Stationary housing of a high-pressure rotary water joint. Depths are from its open mouth.

- Supply: 1/2 NPT male fitting, 12 mm engaged, entering from the side.
- Gland closing the mouth: M30 x 1, 9 mm deep, 30.94 mm pilot over the first 2.5 mm, 38 mm flange, tightened to 25 N m.
- Turning inside: thrust bearing, 28 mm diameter, 9 to 13 mm deep; nut, 27.5 mm, 13 to 17.5 mm; then a stem nose of 11.95 mm with a 9 mm bore, ending at 25 mm.
- Seal on the nose: O-ring 12 x 2 with a 1.2 mm back-up ring. The nose must not touch the housing.
- Grease nipple M6 for the bearing, thread 5.5 mm long, with a 2 mm spacer. Leakage must escape before it reaches the bearing.
- 345 bar, 518 bar without yield; 3.9 kN pushes the stem out. 40 L/min needs a 9 mm passage. Wet inside and out.
- 2,000 a year.

Cold-drawn C45 bar gives the strength, and electroless nickel protects it, since it reaches the inner passages too. The body is 38 mm across, like the gland's flange, and 56 mm long.

Chamber, thread, pilot bore, seal bore and groove are cut in one chucking, so the seal runs true with the gland. The seal bore is 12.15 mm, 0.1 mm clear of the nose all round. A 15.3 mm groove squeezes the 2 mm cord by 16%, and its 3.8 mm width holds the back-up ring on the dry side.

The inlet port crosses the bar 14 mm from the closed end, on a milled flat. A 9 mm waterway slants 12 degrees from the seal bore to the port's floor, beyond the end of the fitting, so the fitting can't block it. Where the two meet there is a thin edge, the first place I expect to yield at 518 bar; a proof test must settle it.

A 2 mm drain opens beside the nut, ahead of the bearing. The nipple has a spot face, so its spacer sits square.

The part in CadQuery (millimetres):

```python
"""Swivel body, with z = 0 at its closed end and its open mouth at z = 56. The stem's nose stays clear of the seal bore; what seeps past the seal drains out ahead of the bearing."""

import cadquery as cq

NPT_D = 21.06
NPT_DEPTH = 15
NPT_DRILL = 18.6  # 18.3 is usual under a tap, but the lathe cuts no deeper thread
NPT_RELIEF = (20.6, 3)
SOCKET_DEPTH = 18
BODY_D, BODY_L = 38, 56
PORT_Z, FLAT_H, FLAT_L = 14, 14, 33
GLAND_D = 30
GLAND_PITCH = 1
GLAND_L = 9
PILOT_BORE = 31
PILOT_L = 2.5
CHAMBER_D = 29
CHAMBER_Z = 38
SEAL_BORE = 12.15
SEAL_BORE_Z = 27.5
SEAL_DRILL, REAMER_SHORT = 11.9, 0.6
GROOVE_D = 15.3
GROOVE_Z = 32.7
GROOVE_W = 3.8
WATERWAY_D, WATERWAY_TILT, WATERWAY_L = 9, 12, 20  # slants to the port's floor, under the end of a fitting
WEEP_D = 2
WEEP_Z = 39.5
NIPPLE_D = 6
NIPPLE_Z = 42
NIPPLE_SEAT_D = 10
NIPPLE_SEAT_H = 18.3
BODY_THREAD_Z = BODY_L - GLAND_L - 1.5 * GLAND_PITCH
WATERWAY = cq.Location((0, 0, CHAMBER_Z), (0, WATERWAY_TILT, 0))
WEEP = cq.Location((0, BODY_D / 2, WEEP_Z), (-90, 0, 0))
NIPPLE = cq.Location((-NIPPLE_SEAT_H, 0, NIPPLE_Z), (0, -90, 0))


def turned(*outline):
    """Revolves (diameter, z) corners about z."""
    return (
        cq.Workplane("XZ")
        .polyline([(d / 2, z) for d, z in outline])
        .close()
        .revolve(360, (0, 0, 0), (0, 1, 0))
    )


def drilled(d, depth):
    """The room that a 118 degree drill leaves, from z = 0 down."""
    return turned((0, 0), (d, 0), (d, -depth), (0, -depth - 0.3 * d))


def npt_port():
    """A 1/2 NPT female port, from z = 0 down."""
    relief_d, floor = NPT_RELIEF[0], NPT_DEPTH + NPT_RELIEF[1] / 2
    return turned(
        (0, 0), (NPT_D + 1, 0), (NPT_D, -0.5), (NPT_D, -NPT_DEPTH),
        (relief_d, -NPT_DEPTH), (relief_d, -floor), (0, -floor),
    ).union(drilled(NPT_DRILL, SOCKET_DEPTH))


pilot_z = BODY_L - PILOT_L - 0.2
body = turned(
    (0, 0), (BODY_D - 2, 0), (BODY_D, 1), (BODY_D, BODY_L - 0.3), (BODY_D - 0.6, BODY_L),
    (PILOT_BORE + 0.6, BODY_L), (PILOT_BORE, BODY_L - 0.3), (PILOT_BORE, pilot_z),
    (GLAND_D, pilot_z - 0.5), (GLAND_D, BODY_THREAD_Z), (CHAMBER_D, BODY_THREAD_Z),
    (CHAMBER_D, CHAMBER_Z), (0, CHAMBER_Z),
)
body = body.cut(drilled(SEAL_DRILL, CHAMBER_Z - SEAL_BORE_Z).translate((0, 0, CHAMBER_Z)))
body = body.cut(
    cq.Workplane("XY", origin=(0, 0, CHAMBER_Z))
    .circle(SEAL_BORE / 2)
    .extrude(-(CHAMBER_Z - SEAL_BORE_Z - REAMER_SHORT))
)
body = body.cut(cq.Workplane("XY", origin=(0, 0, GROOVE_Z)).circle(GROOVE_D / 2).extrude(GROOVE_W))
body = body.cut(
    cq.Workplane("XY", origin=(FLAT_H, 0, 0)).box(BODY_D, BODY_D, FLAT_L, centered=(False, True, False))
)
body = body.cut(
    npt_port().rotate((0, 0, 0), (0, 1, 0), 90).translate((FLAT_H, 0, PORT_Z))
)  # inlet, 1/2 NPT female
for place, d, depth in (
    (WATERWAY, WATERWAY_D, WATERWAY_L),
    (WEEP, WEEP_D, BODY_D / 4),
    (NIPPLE, NIPPLE_D, BODY_D / 4),
):
    body = body.cut(cq.Workplane(obj=drilled(d, depth).val().moved(place)))
body = body.cut(cq.Workplane(cq.Plane(NIPPLE)).circle(NIPPLE_SEAT_D / 2).extrude(BODY_D / 4))

result = body
```
